This hub carries two folding blades and rocks 10° each way about their common span, to steer a coaxial drone. Datum: hub centre, x along the span, z up.

- Motor bell: a neck, 20.5 in radius at most, passes through. Two bosses, 12 mm square, end at x = ±23, each with a fixed 6 mm pin that reaches x = ±39. The pins are pressed in last, from outside. Bushes: 6 × 8 × 8, flange 12 × 1; shims 0.25.
- Blade grips: 11 mm wide, on 5 mm pins along y at x = ±70, in bushes 5 × 7 × 7 with 1 mm flanges. A grip's heel stops against the hub 15° above level.
- Pitch link: 4 mm thick, on a 2 mm pin along x at y = 30.
- Folding springs: a leg of 0.5 mm wire enters each arm through the fork's floor, 3 to 3.5 mm below the span line, reaches x = ±59 and presses down on the hub.
- Blade-rest plates: at y = −13 on the +x arm and, half a turn round, at y = 13 on the other; M2.5 screws at x = 41.2, z = 1.5 and x = 47.2, z = −1.8.

Each blade pulls 1 kN at 4,000 rpm; the tilting moment is 13 N m. Outdoors. 300 a year.

Two blades pull 1 kN each way through a ring that must also rock, so I mill it in one piece from 7075 plate, 10 mm thick.

The 45 mm bore is set by the rocking. At 10° its edge comes in to 22.5 cos 10° − 5 sin 10° = 21.3 mm, 0.8 mm clear of the neck. Recesses take the bosses. The feathering bushes go in from inside, with their flanges toward the bosses, so the hub is located along the span both ways.

An 8.1 mm bore runs out through each arm to let the pins in, and holds the folding spring's leg. A rest-plate screw then ends in it just behind the pin and keeps it there.

Each fork is 13.1 mm wide, for the grip and two flanges. Its floor at x = 63.5 is the blade's upper stop. One horn is slotted for the link, and an opposite horn balances it. Under that slot 2.5 mm remains: half the pull gives 500 / 25 = 20 MPa there, before bending. The rest of the ring is far stiffer than this strip and takes most of the bending. Along the ring's side, with e each piece's offset from the strip's line, ∑(eL/I) / ∑(L/I) leaves the strip a lever of about 1 mm: 500 × 1 / (10 × 2.5² / 6) = 48 MPa. Together that is about 68 MPa, far under the plate's yield of about 460.

The model, in build123d:

```python
"""Lower hub. The feathering bracket: both blades rock with it about its span.
Along the span it bears on the bell through a bush's flange and a shim, either way. A rest plate's screw ends behind each pin, and keeps it in."""

import math
from build123d import *

DRAFT = 1
BOSS_X = 23
TRUNNION_D = 6
HINGE_R = 70
HUB_T, HUB_SIDE, HUB_SIDE_L, ARM_W, ARM_ROOT = 10, 27, 11, 26, 36
FORK_GAP, FORK_FLOOR, PIN_D = 13.1, HINGE_R - 6.5, 5
FEATHER_BUSH, HINGE_BUSH, BUSH_FLANGE_T = (TRUNNION_D, 8, 8, 12), (PIN_D, 7, 7, 10), 1
SHIM_T, FEATHER_PLAY = 0.25, 0.05  # the shims are picked to centre the hub and leave this play
FEATHER_SEAT = BOSS_X + SHIM_T + FEATHER_PLAY + BUSH_FLANGE_T
FEATHER_SEAT_END = FEATHER_SEAT + FEATHER_BUSH[2] - BUSH_FLANGE_T
ARM_BORE_D, FEATHER_BORE_R, RECESS_W, RECESS_R = 8.1, 22.5, 17, 2  # a recess at each end of a hub's bore takes the bell's boss
SLOT_H, ARM_SLOT, CHEEK_SLOT, CHEEK_FLOOR = 4, (39, 59), (17.5, 27), 18
LINK_Y = 30
LINK_T = 4
LINK_EYE_R = 3.5
HORN_W = 12
LINK_PIN_D = 2
FINGER_SCREWS = ((41.2, 1.5), (47.2, -1.8))


def radial(angle, r, z):
    """A place at radius r and height z, whose own z points outward."""
    return Rot(0, 0, angle) * Pos(r, 0, z) * Rot(0, 90, 0)


UP = (Align.CENTER, Align.CENTER, Align.MIN)
DOWN = (Align.CENTER, Align.CENTER, Align.MAX)
CUT = Mode.SUBTRACT
FLIP = Rot(0, 180, 0)
TAN_DRAFT = math.tan(math.radians(DRAFT))


def post(d, z0, z1, places, mode=Mode.ADD, draft=False):
    """Round bosses or holes from z0 to z1 at the given places; drafted ones narrow toward z1."""
    h = abs(z1 - z0)
    with Locations(*[Pos(x, y, z0) * (FLIP if z1 < z0 else Rot()) for x, y in places]):
        if draft:
            Cone(d / 2, d / 2 - h * TAN_DRAFT, h, align=UP, mode=mode)
        else:
            Cylinder(d / 2, h, align=UP, mode=mode)


AXIS = [(0, 0)]
HALF_TURNS = (Rot(), Rot(0, 0, 180))


def hub_outline(horns):
    with BuildSketch() as outline:
        half = [(HUB_SIDE_L, -HUB_SIDE), (ARM_ROOT, -ARM_W / 2), (HINGE_R + HUB_T / 2, -ARM_W / 2), (HINGE_R + HUB_T / 2, ARM_W / 2), (ARM_ROOT, ARM_W / 2), (HUB_SIDE_L, HUB_SIDE)]
        Polygon(*half, *[(-x, -y) for x, y in half], align=None)
        if horns:  # one takes the pitch link, the other balances it
            Rectangle(HORN_W, 2 * (LINK_Y + LINK_EYE_R))
            fillet([v for v in outline.vertices() if abs(v.X) < HORN_W / 2 + 1 and abs(v.Y) < LINK_Y], 2)
        fillet([v for v in outline.vertices() if abs(abs(v.X) - ARM_ROOT) < 0.1], 6)
    return outline.sketch


def fork_gaps(horns):
    with BuildSketch() as gaps:
        with PolarLocations(FORK_FLOOR + 8, 2):
            RectangleRounded(16, FORK_GAP, 1.5)
        if horns:
            with Locations((0, LINK_Y + 1)):
                RectangleRounded(LINK_T + 0.1, 12, 1.5)
    return gaps.sketch


def recess_outline():
    with BuildSketch() as outline:
        RectangleRounded(2 * FEATHER_SEAT, RECESS_W, RECESS_R)
    return outline.sketch


def hub_blank(horns):
    with BuildPart() as hub:
        extrude(hub_outline(horns), HUB_T / 2, both=True)
        with BuildSketch(Plane.XZ):
            SlotCenterToCenter(2 * HINGE_R, HUB_T)
        extrude(amount=2 * HUB_SIDE, both=True, mode=Mode.INTERSECT)
        extrude(fork_gaps(horns), HUB_T, both=True, mode=CUT)
        extrude(recess_outline(), HUB_T, both=True, mode=CUT)
        for turn in HALF_TURNS:
            with Locations(turn * Pos(HINGE_R, 0, 0) * Rot(90, 0, 0)):
                Cylinder(HINGE_BUSH[1] / 2, ARM_W, mode=CUT)
            with Locations(*[turn * Pos(x, -ARM_W / 2, z) * Rot(90, 0, 0) for x, z in FINGER_SCREWS]):
                Cylinder(1.25, ARM_W / 2, align=DOWN, mode=CUT)
            with Locations(turn * radial(0, FORK_FLOOR, 0)):
                Cylinder(ARM_BORE_D / 2, FORK_FLOOR - FEATHER_SEAT_END, align=DOWN, mode=CUT)
            side = Plane(turn * Rot(-90, 0, 0))
            with BuildSketch(side):
                with Locations((sum(ARM_SLOT) / 2, 0)):
                    SlotCenterToCenter(ARM_SLOT[1] - ARM_SLOT[0], SLOT_H)
            extrude(amount=ARM_W, mode=CUT)
            with BuildSketch(side.offset(CHEEK_FLOOR)):
                with GridLocations(sum(CHEEK_SLOT), 0, 2, 1):
                    SlotCenterToCenter(CHEEK_SLOT[1] - CHEEK_SLOT[0], SLOT_H)
            extrude(amount=HUB_SIDE, mode=CUT)
    return hub.part


with BuildPart() as hub:
    add(hub_blank(True))
    post(2 * FEATHER_BORE_R, -HUB_T, HUB_T, AXIS, CUT)
    with Locations(Rot(0, 90, 0)):
        Cylinder(FEATHER_BUSH[1] / 2, 2 * FEATHER_SEAT_END, mode=CUT)
    with Locations(Pos(0, LINK_Y, 0) * Rot(0, 90, 0)):
        Cylinder(LINK_PIN_D / 2 - 0.01, HORN_W, mode=CUT)

result = hub.part
```
